- Needed: 3,000 a year, two in each motorized camera head, one per axis.
- Keeps a bearing's outer ring in its housing. The ring is 32 mm across, and its face is flush with the housing's.
- The housing has four M2.5 threads at the corners of a 28.4 mm square round the bearing's axis.
- The bearing's inner ring, 23.8 mm across, and a 23.5 mm shaft turn inside and must stay free.
- On one axis the housing's face is a disc of 48 mm, and a flange turns past it 2.5 mm away. On the other the face ends 18 mm above the bearing's axis.
- Push along the axis: about 100 N, when the head is lifted with its tripod still on.

The load is small, 25 N for each screw, so flat sheet will do. The room is what decides the shape.

One plate serves both axes. At 36 mm square it ends level with the one face. Its 3.8 mm corner radii bring the corners in to 23.9 mm from the centre, just inside the other face's 24. The 29 mm bore overlaps the outer ring by 1.5 mm all round and stays well clear of the inner ring.

The sheet is 2 mm thick. That is enough to sink an M2.5 countersunk head, 1.55 mm deep, and leaves 0.5 mm to the passing flange. Stainless 304 needs no coating. A laser cuts outline and bore without a tool, and the four holes are drilled and countersunk in a jig.

The model, in FreeCAD:

```python
"""Bearing retainer."""

import FreeCAD as App
import Part
from FreeCAD import Vector

LIP_D = 29
RETAINER, RETAINER_R, RETAINER_HOLES = (36, 2), 3.8, 28.4
CLEAR = {2: 2.4, 2.5: 2.9, 3: 3.4, 4: 4.5}
SUNK_HEAD = {2.5: (5.6, 1.55, 1.5), 3: (6.72, 1.86, 2), 4: (8.96, 2.48, 2.5)}


def bore(d, depth):
    return Part.makeCylinder(d / 2, depth, Vector(0, 0, -depth))


def countersunk(d, depth, hole=None):
    head_d, head_h = SUNK_HEAD[d][:2]
    head = Part.makeCone(d / 2, head_d / 2, head_h, Vector(0, 0, -head_h))
    return bore(hole or CLEAR[d], depth).fuse(head)


def square(pitch):
    return [(i * pitch / 2, j * pitch / 2) for i, j in ((1, 1), (-1, 1), (-1, -1), (1, -1))]


side, thickness = RETAINER
retainer = Part.makeBox(side, side, thickness, Vector(-side / 2, -side / 2, 0))
corners = [e for e in retainer.Edges if e.BoundBox.ZLength > thickness / 2]
retainer = retainer.makeFillet(RETAINER_R, corners)
retainer = retainer.cut(Part.makeCylinder(LIP_D / 2, thickness))

screw = countersunk(2.5, thickness)
retainer = retainer.cut([screw.translated(Vector(x, y, thickness)) for x, y in square(RETAINER_HOLES)])

result = retainer
Part.show(result)
```
